A drone's outrunner motor turns its propeller through this shaft. Heights are from the shaft's lower end.

- Two ball bearings, 5 mm bore, at 0 to 5 mm and 16.9 to 21.9 mm. The shaft slides into them from above.
- An O-ring, 5 × 1.5 mm, lies on the upper bearing and must be pressed to 1.1 mm.
- The rotor's aluminium cap has a 6 mm bore from 24.1 to 29 mm, and must be fixed to the shaft for good.
- The propeller, 5.05 mm bore, sits from 29 to 36 mm. An M5 locknut, 7.1 mm high, clamps it.
- At the lower end an M3 screw, 4 mm deep, and a shim keep the rotor in.
- Thrust 29 N upward; torque 0.42 N m; up to 22,200 rpm unloaded on a full battery.
- Open to damp air and dust.
- Four per aircraft: 80,000 a year.

At 80,000 a year heading from wire beats turning from bar, and the collar this shaft needs is a natural headed shape. I use 420 stainless steel: it resists damp and can be hardened for the bearing seats, which are ground afterwards.

The collar is 7.5 mm across and 1.1 mm thick. Its underside, at 23 mm, presses the O-ring to 1.1 mm; its top locates the cap.

Above it the seat is 6.03 mm across, a 0.03 mm press in the cap's bore. Being larger than the M5 thread, it lets the thread pass through the bore untouched.

The shaft returns to 5 mm to centre the propeller. The thread is rolled, and starts at 34.7 mm, below the nut's seat, so the nut can clamp fully. It ends at 44 mm, 0.9 mm above the nut.

The lower end is tapped M3, 6 mm deep, which leaves a 1 mm wall inside the bearing.

CAD program (CadQuery, mm):

```python
"""Motor shaft. Its lower end lies at z = 2.5, so each z here is 2.5 mm more than the height from that end."""

import math
import cadquery as cq

PROP_SEAT = 31.5
SHAFT_TOP = 46.5
TUBE_TOP = 24.4
BEARING_ID = 5
BEARING_W = 5
BEARING_Z = (2.5, TUBE_TOP - BEARING_W)
CAP_BORE = 6
SHAFT_PRESS = 0.03
COLLAR_D, COLLAR_T, SHAFT_TAP, SHAFT_DRILL = 7.5, 1.1, 6, 8
SHAFT_STEP, SHAFT_THREAD, SHAFT_BLANK = 36, 37.2, 4.48  # the M5 thread is rolled on a blank of its pitch diameter
PRELOAD_GAP = 1.1
SHAFT_CENTRE, SHAFT_CROWN = 1.6, 1.5

LEAD_IN = 0.3
COLLAR_Z = TUBE_TOP + PRELOAD_GAP
CAP_Z = COLLAR_Z + COLLAR_T

r, seat, z = BEARING_ID / 2, (CAP_BORE + SHAFT_PRESS) / 2, BEARING_Z[0]
shaft = (
    cq.Workplane("XZ")
    .moveTo(0, z + SHAFT_DRILL + 0.45)
    .lineTo(1.25, z + SHAFT_DRILL)
    .lineTo(1.25, z + SHAFT_TAP)
    .lineTo(1.5, z + SHAFT_TAP)
    .lineTo(1.5, z)
    .lineTo(r - LEAD_IN, z)
    .lineTo(r, z + LEAD_IN)
    .lineTo(r, COLLAR_Z)
    .lineTo(COLLAR_D / 2, COLLAR_Z)
    .lineTo(COLLAR_D / 2, CAP_Z)
    .lineTo(seat, CAP_Z)
    .lineTo(seat, PROP_SEAT - 2 * LEAD_IN)
    .lineTo(r, PROP_SEAT - 0.1)
    .lineTo(r, SHAFT_STEP)
    .lineTo(SHAFT_BLANK / 2, SHAFT_STEP + LEAD_IN)
    .lineTo(SHAFT_BLANK / 2, SHAFT_THREAD)
    .lineTo(r, SHAFT_THREAD)
    .lineTo(r, SHAFT_TOP - SHAFT_CROWN)
    .tangentArcPoint((-SHAFT_CROWN, SHAFT_CROWN), relative=True)
    .lineTo(SHAFT_CENTRE / 2, SHAFT_TOP)
    .lineTo(0, SHAFT_TOP - SHAFT_CENTRE * math.sqrt(3) / 2)
    .close()
    .revolve(360, (0, 0), (0, 1))
)

result = shaft
```
